Holds 1.5 ml tubes and brings them to 100 °C on a heated plate. Zero is the plate's top face, at the centre.

- Tubes: barrel 10.8 mm, coned to a round tip of 3 mm radius, 40 to 41.6 mm long. Caps are 13 mm wide; a hinge reaches 9.75 mm from the axis, a tab 8.5 mm opposite. Caps must stand at least 8 mm proud.
- A lid plate meets the caps of 41 mm tubes at height 45.
- At least 12 tubes, more if they fit.
- Opening round the block: 73 × 49 mm, up to height 29.
- Plate threads: M3, 6.8 mm deep, at (−20.25, 8.25) and (20.25, −8.25), for 30 mm screws with 5.5 mm heads.
- Must lift out for washing, and heat quickly.
- 4,000 a year.

Quick, even heating calls for aluminium, and the opening sets the plan: 72 × 48 mm, with 0.5 mm clear a side. Five caps fit along it at 13.5 mm pitch. Three rows at 16.5 mm leave room for hinges and tabs set diagonally, so it holds fifteen.

The lid plate's height puts the tube tips 4 mm above the plate. With 40 mm tubes standing 8 mm proud, the top can be at 36 mm, and the wells are 32 mm deep. They are 11.1 mm wide and coned, with a 0.5 mm lead-in.

Each screw sits between four wells in a 6 mm counterbore, with 2.1 mm of wall left. Its seat at 25.5 mm lets a 30 mm screw enter the plate by 4.5 mm. An M4 thread between the wells takes a lifting screw.

The block is milled from bar. The wells are step-drilled and their cones finished with a ball mill, then it is anodised.

CAD program (CadQuery, mm):

```python
"""Block."""

import math
import cadquery as cq

BLOCK = (72, 48, 36)
BLOCK_EDGE = 0.3
PITCH_X, PITCH_Y = 13.5, 16.5  # the tubes stand with their hinges on the diagonal
WELLS = [(i * PITCH_X, j * PITCH_Y) for j in (-1, 0, 1) for i in range(-2, 3)]
WELL_D, WELL_DEPTH, WELL_BORE, WELL_R, LEAD_IN = 11.1, 32, 14, 3, 0.5  # deep enough to put the caps of 41 mm tubes at the lid plate's height, 45
BLOCK_SCREWS = [(-1.5 * PITCH_X, PITCH_Y / 2), (1.5 * PITCH_X, -PITCH_Y / 2)]
SEAT_D, SEAT_Z = 6, 25.5
LIFTER_AT, LIFTER_THREAD, LIFTER_DRILL = (PITCH_X / 2, PITCH_Y / 2), 8, 11  # M4
CLEAR_M3 = 3.4


def cone_lean(d, straight, length):
    """Half the angle of the cone that runs from the barrel onto the round tip, in radians."""
    fall = length - WELL_R - straight
    return math.atan2(d / 2, fall) - math.asin(WELL_R / math.hypot(d / 2, fall))


def cone_tip(d, straight, length):
    """A 1.5 ml tube's shape, down from z = 0: a barrel, a cone and a round tip."""
    lean = cone_lean(d, straight, length)
    middle = (lean + math.pi / 2) / 2

    def on_tip(angle):
        return (WELL_R * math.cos(angle), WELL_R - length - WELL_R * math.sin(angle))

    return (
        cq.Workplane("XZ")
        .moveTo(0, -length)
        .lineTo(0, 0)
        .lineTo(d / 2, 0)
        .lineTo(d / 2, -straight)
        .lineTo(*on_tip(lean))
        .threePointArc(on_tip(middle), (0, -length))
        .close()
        .revolve(360, (0, 0, 0), (0, 1, 0))
    )


top = BLOCK[2]
well = cone_tip(WELL_D, WELL_BORE, WELL_DEPTH).val()
wells = (
    cq.Workplane("XY", origin=(0, 0, top))
    .pushPoints(WELLS)
    .eachpoint(lambda loc: well.moved(loc), True)
)

block = (
    cq.Workplane("XY")
    .box(*BLOCK, centered=(True, True, False))
    .faces(">Z")
    .edges()
    .chamfer(BLOCK_EDGE)
    .cut(wells)
)
block = (
    block.faces(">Z")
    .workplane(origin=(0, 0, top))
    .pushPoints(BLOCK_SCREWS)
    .cboreHole(CLEAR_M3, SEAT_D, top - SEAT_Z)
    .pushPoints([LIFTER_AT])
    .hole(4, LIFTER_THREAD)
    .pushPoints([LIFTER_AT])
    .hole(3.3, LIFTER_DRILL)
)

result = block.faces(">Z").edges("%CIRCLE").chamfer(LEAD_IN)
```
